Operators set a loaded rack of 64 test tubes into a dosing machine by hand, and a gripper then has to find every tube; this part places the rack on the deck. The rack's flat base is 285 mm square and must rest 10 mm above the deck, and it drops over two 6 mm locating pins, 24 mm long, which stand in this part at (−132, 0) and (132, 33) mm from the centre and rise 14 mm above it. The deck offers four M6 threads at (±100, ±100) mm, the rack weighs up to 22 kg full, powder gets spilt here, and 20 are needed a year.

The pins must stay square and in place while 22 kg is lowered over them, so the part is one plate of 6061-T6 tooling plate, 10 mm thick. That thickness is also the rack's height above the deck. The plate is milled, with the pin holes reamed in it.

The pin holes go through at 5.98 and 7.98 mm, for a press fit over 9.5 mm, below a small lead-in at the top. One pin is 33 mm off the middle line, but that alone does not keep out a rack that is turned round: it would still drop over two equal pins, 33 mm too far toward +Y, where the gripper finds the wrong tubes or none and the passing feeders strike the rear row. So the pin at (132, 33) is 8 mm thick instead of the brief's 6 mm, and as long as the other. The rack's designer is asked to open the rack's hole for it from 6.4 to 8.4 mm, without which no rack goes on; the rack's other hole stays 6.4 mm wide, and will not go over the thick pin.

The outline is 280 × 240 mm with 8 mm corners. It leaves 8 mm from each pin's axis to the edge, which is 4 mm of metal beside the thick pin, and stays inside the rack's base.

Four M6 cap screws hold it. Their counterbores are 6.5 mm deep, so the heads lie 0.5 mm below the surface and the rack sits flat; 3.5 mm of metal remains under each head.

The model, in FreeCAD:

```python
"""Rack nest."""

import FreeCAD as App
import Part
from FreeCAD import Vector

DOWEL_GRIP = 0.02
RACK = 285
NEST_T = 10
NEST_BOLTS = 200
RACK_PINS = ((-132, 0), (132, 33))
RACK_PIN_D = (6, 8)  # unequal, so that a rack that is turned round doesn't drop over both
LEAD_IN = 0.5
CLEARANCE = {3: 3.4, 4: 4.5, 5: 5.5, 6: 6.6, 8: 9}
COUNTERBORE = {3: 6.5, 4: 7.5, 5: 9.5, 6: 11, 8: 14.5}
UP = Vector(0, 0, 1)


def both(size):
    return (-size, size)


def hole(points, way, d, depth):
    """Holes whose mouths lie at the points and look that way."""
    return [Part.makeCylinder(d / 2, depth, p, -way) for p in points]


def counterbored(points, way, size, depth, sunk=None):
    return hole(points, way, CLEARANCE[size], depth) + hole(points, way, COUNTERBORE[size], sunk or size + 0.5)


def seat(point, way, d, depth, lead=LEAD_IN):
    """A bore with a lead-in."""
    return hole([point], way, d, depth) + [Part.makeCone(d / 2 + lead, d / 2, lead, point, -way)]


def rounded(width, height, radius, thickness):
    plate = Part.makeBox(width, height, thickness, Vector(-width / 2, -height / 2, 0))
    corners = [e for e in plate.Edges if e.BoundBox.ZLength > thickness / 2]
    return plate.makeFillet(radius, corners)


def level(points, z):
    return [Vector(x, y, z) for x, y in points]


piece = rounded(RACK - 5, RACK - 45, 8, NEST_T)
bolts = [(x, y) for x in both(NEST_BOLTS / 2) for y in both(NEST_BOLTS / 2)]
cutters = counterbored(level(bolts, NEST_T), UP, 6, NEST_T)
for point, d in zip(level(RACK_PINS, NEST_T), RACK_PIN_D):
    cutters += seat(point, UP, d - DOWEL_GRIP, NEST_T)
for cutter in cutters:
    piece = piece.cut(cutter)

result = piece
Part.show(result)
```
